A servo motor carries a brake and an encoder on its rear shaft. This housing encloses the brake and bears the encoder.

Datum: the motor's rear face and axis, with angles from the right-hand side.

- Motor: 68 mm across, with a 42 mm pilot 2 mm high and M3 threads, 10 mm deep, on a 25 mm radius at 0, 120 and 240°.
- Brake: bolted to the motor, 41 mm across. Its 14 mm hub ends at 33.5 mm. From there a 6 mm shaft goes on.
- Encoder: its two feet stand 42 mm from the motor, with M2.5 screws on a 17.5 mm radius at 0 and 180°.
- Encoder cover: 58 mm across with a 42 mm bore, held by M3 screws on a 25 mm radius at 90 and 270°, which enter 6 mm.
- The brake's cable leaves at 180°, 11 mm from the motor, by an M12 x 1.5 gland, 14 mm across flats.

The brake gives off 10 W. Dry room, 150 a year.

Everything here is round and must run true to the motor's axis, so the housing is turned from 6061 bar in two chuckings, then drilled and tapped. Aluminium also leads the brake's 10 W outward.

It is 64 mm across and 40 mm long. The room inside, 42 mm across and 34.5 mm deep, fits the motor's pilot and leaves the brake 0.5 mm all round and its hub 1 mm at the end. That makes the wall 11 mm thick, enough for the long M3 screws that run through it to the motor, and for 9.5 mm of gland thread. A spot face, 18 mm across, gives the gland a flat seat on the round side.

The rear wall is 5.5 mm thick. A 2 mm spigot on it centres the encoder's cover, and the encoder's feet stand on that spigot, 42 mm from the motor. Its M2.5 threads therefore run through 7.5 mm. The shaft passes a 12 mm hole.

The model, in build123d:

```python
"""Brake housing."""

from math import cos, radians, sin
from build123d import *

PITCH = {2.5: 0.45, 3: 0.5, 4: 0.7, 5: 0.8, 6: 1, 12: 1.5}
CLEARANCE = {2.5: 2.9, 3: 3.4, 4: 4.5, 5: 5.5, 6: 6.6}
COUNTERBORE = {2.5: 5, 3: 6, 4: 8, 5: 10, 6: 11}
RUN_OUT = 2.5  # pitches drilled past a blind thread
LEAD_IN = 0.5
PILOT_PLAY = 0.04
SPIGOT_L = 2
BOLT_R = 25
BRAKE_GLAND_Z = 11
BRAKE_GLAND_SEAT = 30.5
GLAND_FACE_D = 18
BRAKE_HOUSING_D, BRAKE_HOUSING_L = 64, 40
BRAKE_ROOM_D, BRAKE_ROOM_L, SHAFT_HOLE_D, TIE_SINK = 42, 34.5, 12, 3.5
CAN_BORE = 42
CAN_TAP = 7


def polar(radius, angles):
    return [(radius * cos(radians(a)), radius * sin(radians(a))) for a in angles]


TIE_SCREWS = LID_SCREWS = polar(BOLT_R, (0, 120, 240))
CAN_SCREWS = polar(BOLT_R, (90, 270))
ENCODER_SCREWS = polar(17.5, (0, 180))
CENTRE = [(0, 0)]
STANDING = (Align.CENTER, Align.CENTER, Align.MIN)
HANGING = (Align.CENTER, Align.CENTER, Align.MAX)


def top(z, points):
    return [Location((x, y, z)) for x, y in points]


def under(z, points):
    return [Location((x, y, z), (180, 0, 0)) for x, y in points]


def left(x, z):
    """A face that looks toward -x; its own x runs along the motor."""
    return Plane((x, 0, z), x_dir=(0, 0, 1), z_dir=(-1, 0, 0))


def drilled(places, d, depth):
    with Locations(*places):
        Cylinder(d / 2, depth, align=HANGING, mode=Mode.SUBTRACT)


def tapped(places, d, depth, blind=True):
    drilled(places, d, depth)
    if blind:
        drilled(places, d - PITCH[d], depth + RUN_OUT * PITCH[d])


def counterbored(places, d, sink, depth):
    drilled(places, CLEARANCE[d], depth)
    drilled(places, COUNTERBORE[d], sink)


def seat(places, d, depth):
    """A bore with its lead-in."""
    drilled(places, d, depth)
    with Locations(*places):
        Cone(d / 2, d / 2 + LEAD_IN, LEAD_IN, align=HANGING, mode=Mode.SUBTRACT)


def spigot(places, bore, length):
    """A pilot for that bore, with its lead-in."""
    r = (bore - PILOT_PLAY) / 2
    with Locations(*places):
        Cylinder(r, length - LEAD_IN, align=STANDING)
        with Locations((0, 0, length)):
            Cone(r, r - LEAD_IN, LEAD_IN, align=HANGING)


def rod(d, z0, z1, mode=Mode.ADD):
    with Locations((0, 0, z0)):
        Cylinder(d / 2, z1 - z0, align=STANDING, mode=mode)


end, gland = BRAKE_HOUSING_L, left(-BRAKE_GLAND_SEAT, BRAKE_GLAND_Z)
with BuildPart() as housing:
    rod(BRAKE_HOUSING_D, 0, end)
    chamfer(housing.edges().filter_by(GeomType.CIRCLE), LEAD_IN)
    spigot(top(end, CENTRE), CAN_BORE, SPIGOT_L)
    seat(under(0, CENTRE), BRAKE_ROOM_D, BRAKE_ROOM_L)
    Hole(SHAFT_HOLE_D / 2)
    counterbored(top(end, TIE_SCREWS), 3, TIE_SINK, end)
    tapped(top(end, CAN_SCREWS), 3, CAN_TAP)
    tapped(top(end + SPIGOT_L, ENCODER_SCREWS), 2.5, end + SPIGOT_L - BRAKE_ROOM_L, blind=False)
    drilled([gland.offset(2).location], GLAND_FACE_D, 2)
    tapped([gland.location], 12, BRAKE_GLAND_SEAT / 2, blind=False)  # M12 x 1.5 gland thread, EN 60423

result = housing.part
```
